This piece fills the end of a transformer's outermost winding, between the last turn and the coil former's cheek, where the two leads come out. It insulates that edge and beds the wires so that the next layer of tape can hold them down.

All positions are from the tube's axis. The gap to fill is 2 mm long. The taped layer underneath reaches 7.35 mm to each side and above, and 8.15 mm below, with 3.4 mm corners. The winding beside it reaches 8.25 mm to each side and above, and 9.65 mm below.

The wires run in two sleeves, each 1.4 mm across, lying side by side on the underside. They leave through a slot in the cheek, 2.88 mm wide and centred 2.54 mm to one side of the axis. The sleeves must not touch the layer underneath. 1,000 needed a year.

A narrow margin tape, 2 mm wide and 0.1 mm thick, is built up until it is level with the winding: 0.9 mm thick at the sides and top, 1.5 mm on the underside. Each full turn adds the same all round, so nine turns give the 0.9 mm, and six short strips, laid on the underside after the first turn, add the other 0.6 mm there. The next tape then runs flat across both.

The two sleeves need a way through. I cut a bed in the underside, 2.8 mm wide for two sleeves of 1.4 mm, and centre it on the cheek's slot at 2.54 mm so that the wires run out straight. It is 1.4 mm deep, so the sleeves lie flush with the outside and the next tape bears on them. Its inner corners have the sleeves' own 0.7 mm radius.

Under the bed 0.1 mm of tape remains. This is the first turn, which is left uncut and keeps the sleeves off the layer below. The outline has 4.3 mm corners, so the bed lies wholly in the flat part of the underside.

CAD program (build123d, mm):

```python
"""Outer lead tape."""

from build123d import *

grid = 2.54
tube = 9.7
tube_r = 0.9
pin_pitch = 2 * grid
margin = 2
builds = (0.9, 0.15, 1.3, 0.15, 0.9, 0.15)  # half the primary, tape, secondary, tape, half the primary, tape
pin_builds = (1.5, 0.15) * 3  # on the pin side, outside the core, the coil swells over its leads; drawn so from cheek to cheek
sleeve = 1.4
slot_y = pin_pitch / 2
slot_near, slot_far = slot_y - sleeve / 2, slot_y + sleeve / 2  # two sleeves lie side by side in each slot
high_wrap, low_wrap, corner_wrap = (2.5, (0.2, 0.5, 1)), (3.5, (0, 0.5, 1)), (2.5, (1, 1, 0))
lead_outs = {  # by layer: end of the winding, place across the coil, pin, wrap, net, colour, free length
    0: [("start", -slot_far, 4, high_wrap, "DRAIN", "blue", 10), ("finish", -slot_near, 3, high_wrap, "LINK", "white", 10)],
    2: [("start A", -slot_near, 6, corner_wrap, "SEC", "yellow", 15), ("start B", -slot_far, 7, high_wrap, "SEC", "yellow", 8.2),
        ("finish A", slot_near, 8, high_wrap, "GND", "black", 8.2), ("finish B", slot_far, 9, high_wrap, "GND", "black", 8.2)],
    4: [("start", slot_near, 3, low_wrap, "LINK", "white", 7.2), ("finish", slot_far, 2, low_wrap, "VIN", "red", 7.2)],
}
lead_zs = {n: (sleeve - tube) / 2 - sum(pin_builds[:n + 1]) for n in lead_outs}  # from the coil's axis; the next tape bears on the sleeves
n = 4
length = margin
slots = [slot_y]

with BuildPart() as layer:
    with BuildSketch(Plane.YZ):
        for count, mode in ((n + 1, Mode.ADD), (n, Mode.SUBTRACT)):
            build, pin_build = sum(builds[:count]), sum(pin_builds[:count])
            with Locations((0, (build - pin_build) / 2)):
                RectangleRounded(tube + 2 * build, tube + build + pin_build, tube_r + build, mode=mode)
        for y in slots:
            with Locations((y, lead_zs[n] - sleeve / 2)):
                RectangleRounded(2 * sleeve, 2 * sleeve, sleeve / 2, mode=Mode.SUBTRACT)
    extrude(amount=length / 2, both=True)

result = layer.part
```
